Half of a music stand's shelf, this part holds the foot of an A4 sheet or of a book 25 mm thick, and folds upright for packing. From its inner pivot, which is 7 mm right of the desk's centre line, the outer pivot is 205 mm to the right; both take 2.5 mm rivets. A 2 mm steel spine lies behind the inner pivot and two flat links behind the outer one. As the outer end swings up through 90°, nothing may cross the centre line, where the other half of the shelf moves. Sheets reach 210 mm from the centre line. A shut book may put 20 N on the middle of this half alone. Players handle it with damp hands, and 30,000 are made a year.

An angle does both jobs: the upright flange carries the pivots and the shelf carries the music. It is S355 sheet, 1.2 mm thick, pierced, trimmed and bent once in a progressive die, then brushed and nickel-plated.

The shelf is 30 mm deep, 28.8 mm inside, for the 25 mm book. Its front corners are rounded to 12 mm, because hands and sleeves pass them. The part ends 217.5 mm from the centre line, beyond the sheet's edge.

The flange reaches 6.6 mm above and inside the inner pivot, with a 6.6 mm corner radius about that pivot. Turning upright, it stays 0.4 mm short of the centre line.

With 20 N in the middle the flange alone, 16.6 mm high, sees about 19 MPa. The thin sheet is weaker against a knock on its free end, which I accept to save mass.

The model, in CadQuery:

```python
"""Right ledge. Origin at the inner rivet; the back lies on z = 0."""

import cadquery as cq

EYE = 2.7
DESK_W = 435
SPAN = 205
PIVOT_X = 7
LEDGE_T, LEDGE_R, LEDGE_UP, LEDGE_DOWN = 1.2, 2.7, 6.6, 10
SHELF, SHELF_R, SHELF_GAP = 30, 12, 12
SHELF_IN, LEDGE_END, LEDGE_ROOT = SHELF_GAP / 2 - PIVOT_X, DESK_W / 2 - PIVOT_X, LEDGE_T + LEDGE_R - LEDGE_DOWN
LEDGE_INNER = [(SHELF_IN, LEDGE_ROOT + 1, 1), (-LEDGE_UP, -3, 3), (-LEDGE_UP, LEDGE_UP, LEDGE_UP)]
LEDGE_OUTER = [(LEDGE_END, LEDGE_UP, 5)]

# Bent sheet: the upright flange with the shelf at its foot
sheet = (
    cq.Workplane("YZ")
    .polyline([(LEDGE_UP, 0), (LEDGE_UP, LEDGE_T), (LEDGE_T - LEDGE_DOWN, LEDGE_T),
               (LEDGE_T - LEDGE_DOWN, SHELF), (-LEDGE_DOWN, SHELF), (-LEDGE_DOWN, 0)])
    .close()
    .extrude(LEDGE_END, both=True)
    .edges(cq.selectors.NearestToPointSelector((0, LEDGE_T - LEDGE_DOWN, LEDGE_T)))
    .fillet(LEDGE_R)
    .edges(cq.selectors.NearestToPointSelector((0, -LEDGE_DOWN, 0)))
    .fillet(LEDGE_R + LEDGE_T)
)

# Outline seen from the front, with (x, y, corner radius) for each rounded corner
corners = [*LEDGE_INNER, *LEDGE_OUTER]
outline = (
    cq.Workplane("XY")
    .polyline([(SHELF_IN, -LEDGE_DOWN), *[c[:2] for c in corners], (LEDGE_END, -LEDGE_DOWN)])
    .close()
    .extrude(SHELF)
)
for x, y, r in corners:
    outline = outline.edges(cq.selectors.NearestToPointSelector((x, y, SHELF / 2))).fillet(r)

eyes = cq.Workplane("XY").pushPoints([(0, 0), (SPAN, 0)]).circle(EYE / 2).extrude(SHELF)

result = (
    sheet.intersect(outline)
    .cut(eyes)
    .edges("|Y")
    .edges(">Z")
    .fillet(SHELF_R)
)
```
